- Cross shaft at the foot of a chain-driven mast: one sprocket is driven by the motor's chain, the other drives the lifting chain.
- All positions run along the shaft from the mast's middle.
- Bearings: two sealed flange units, bore 20 mm, from 94 to 117 mm on each side, held by their own set screws.
- Lifting sprocket: teeth at 0, hub 22 mm toward the near side. Driven sprocket: teeth at 29, hub 22 mm toward the far side. Both have 20 mm bores with 6 mm keyways.
- Torque: 36 Nm rated, 73 Nm peak. Each chain pulls 990 N rated and twice that at peak, one upward and one rearward.
- A 34 mm washer closes each end and must not press on the bearing.
- Spray and disinfectant; 30 a year.

The two pulls act at right angles. Between bearing centres about 205 mm apart they combine to some 62 Nm at the lifting sprocket, and 125 Nm at peak. A 20 mm shaft weakened by a keyseat has about 640 mm³ left, so bending and torsion together reach roughly 210 N/mm² at peak. Stainless 304 would be at its yield there. Quenched and tempered 420, at 500 N/mm², has the margin and still resists the wet.

It is turned from bar and ground for the bearings, one diameter throughout. Two keyseats, 22 mm long and 3.5 mm deep, lie under the sprockets' hubs. At 36 Nm each key bears 3,600 N on 16 × 2.5 mm, or 90 N/mm².

The length is 234.6 mm, so each end stands 0.3 mm beyond its bearing. The washers, held by M8 screws in the tapped ends, seat on the shaft and load no balls.

CAD program (CadQuery, mm):

```python
"""Lift shaft."""

import cadquery as cq

PITCH = {3: 0.5, 4: 0.7, 5: 0.8, 6: 1, 8: 1.25, 10: 1.5}  # ISO coarse threads
shaft_d = 20
key_w = 6
key_l = 22
bearing_h = 23
shaft_float = 0.3  # the end washers seat on the shaft, this far clear of the bearings, so that their screws load no balls
tooth_w = 7.2
sprocket_hub_l = 22
motor_chain_y = 29
post_y = 94


def tapped(body, end, d, depth):
    """Blind threads, with the core hole three pitches deeper."""
    core_d = round(d - PITCH[d], 1)
    return body.faces(end).workplane().cboreHole(core_d, d, depth, depth + 3 * PITCH[d])


def pin(d, length, thread, depth):
    """A bar about its middle, tapped at both ends."""
    body = cq.Workplane("XY").circle(d / 2).extrude(length / 2, both=True).edges("%CIRCLE").chamfer(0.5)
    for end in ("<Z", ">Z"):
        body = tapped(body, end, thread, depth)
    return body


sprocket_key = (sprocket_hub_l - tooth_w / 2) / 2  # from a sprocket's teeth to the middle of its key
lift_keys = [-sprocket_key, motor_chain_y + sprocket_key]
lift_shaft_y = post_y + bearing_h + shaft_float

keyseats = (
    cq.Workplane("YZ", origin=(shaft_d / 2 - 3.5, 0, 0))
    .pushPoints([(0, z) for z in lift_keys])
    .slot2D(key_l, key_w, 90)
    .extrude(6)
)

result = pin(shaft_d, 2 * lift_shaft_y, 8, 18).cut(keyseats)
```
